We need the top of the base for a movable jib hoist, 200 a year. It lies on a solid steel ballast slab, 1,121 mm square, and on four skirts whose outer faces form a 1,150 mm square. Stay inside 1,160 mm, because people walk round it. Its weight counts as ballast: at least 180 kg, please.

Datum: the column's axis, x and y parallel to the sides.
- Levelling feet, M16 stems, pass through at (±540, ±540).
- Six M20 bolts clamp the column's flange through this part into the slab: radius 255, first at 9°, then every 60°.
- Six M16 jack screws press on its top at radius 245.
- A junction box takes two M4 screws at 75°, radii 354 and 446. An earth screw M4 goes at (21, 408).

The column brings 9.8 kN m in an emergency stop. Indoor use; hands and shins meet the edges.

The part is a lid, a clamping layer and ballast in one, so plain S235 plate does it. At 1,150 mm square it ends flush with the skirts. In 19 mm plate it weighs 1.15² × 0.019 × 7,850 = 197 kg, above the 180 kg asked.

It is plasma-cut, then drilled. The four foot holes are 17.5 mm and the six bolt holes 22 mm, plain clearance, since the M20 threads are in the slab. The moment pulls the worst bolt with 2 × 9.8 / (6 × 0.255) = 12.8 kN, and the plate is only squeezed there. The jack screws press on solid plate backed by the slab.

The three M4 threads are 12 mm deep and blind, so no drill reaches the slab. The sharp corners are taken off by 2 mm and the upper edges broken 0.5 mm for hands and shins. The earth point stays free of paint.

The part in CadQuery (millimetres):

```python
"""Deck plate."""

import cadquery as cq

T19 = 19.05
PITCH = {4: 0.7}
CLEAR = {16: 17.5, 20: 22}
EDGE_BREAK, CORNER_BREAK = 0.5, 2  # on cut edges that a hand meets; on the square corners of torch-cut plate
DECK = 1150
FOOT_AT = 540
JUNCTION_SCREWS = 92
JUNCTION_R = 400
JUNCTION_TURN = 75
DECK_EARTH = (-85, 0)
FLANGE_TURN = 19
BOLT_R = 255
BOLT_TURN = -10


def tapped(size, length):
    """What drill and tap take out, down from the origin."""
    step = PITCH[size]
    d = round(size - step + 0.001, 1)
    depth = round(length + 2 * step + 0.3 * d + 0.5, 1)
    return (
        cq.Workplane("XZ")
        .polyline([
            (0, 0),
            (size / 2, 0),
            (size / 2, -length),
            (d / 2, -length),
            (d / 2, 0.3 * d - depth),
            (0, -depth),
        ])
        .close()
        .revolve(360, (0, 0), (0, 1))
        .val()
    )


JUNCTION_SPOTS = [(0, JUNCTION_R + s * JUNCTION_SCREWS / 2) for s in (-1, 1)]
EARTH_SPOT = (DECK_EARTH[0], JUNCTION_R + DECK_EARTH[1])
M4_HOLE = tapped(4, 12)

plate = (
    cq.Workplane("XY")
    .box(DECK, DECK, T19, centered=(True, True, False))
    .edges("|Z")
    .chamfer(CORNER_BREAK)
    .faces(">Z")
    .edges()
    .chamfer(EDGE_BREAK)
)

plate = (
    plate.faces(">Z")
    .workplane(origin=(0, 0, 0))
    .rarray(2 * FOOT_AT, 2 * FOOT_AT, 2, 2)
    .hole(CLEAR[16])
    .faces(">Z")
    .workplane(origin=(0, 0, 0))
    .polarArray(BOLT_R, FLANGE_TURN + BOLT_TURN, 360, 6)
    .hole(CLEAR[20])
)

plate = (
    plate.faces(">Z")
    .workplane(origin=(0, 0, 0))
    .transformed(rotate=(0, 0, JUNCTION_TURN - 90))
    .pushPoints([*JUNCTION_SPOTS, EARTH_SPOT])
    .cutEach(lambda loc: M4_HOLE.moved(loc), True)
)

result = plate
```
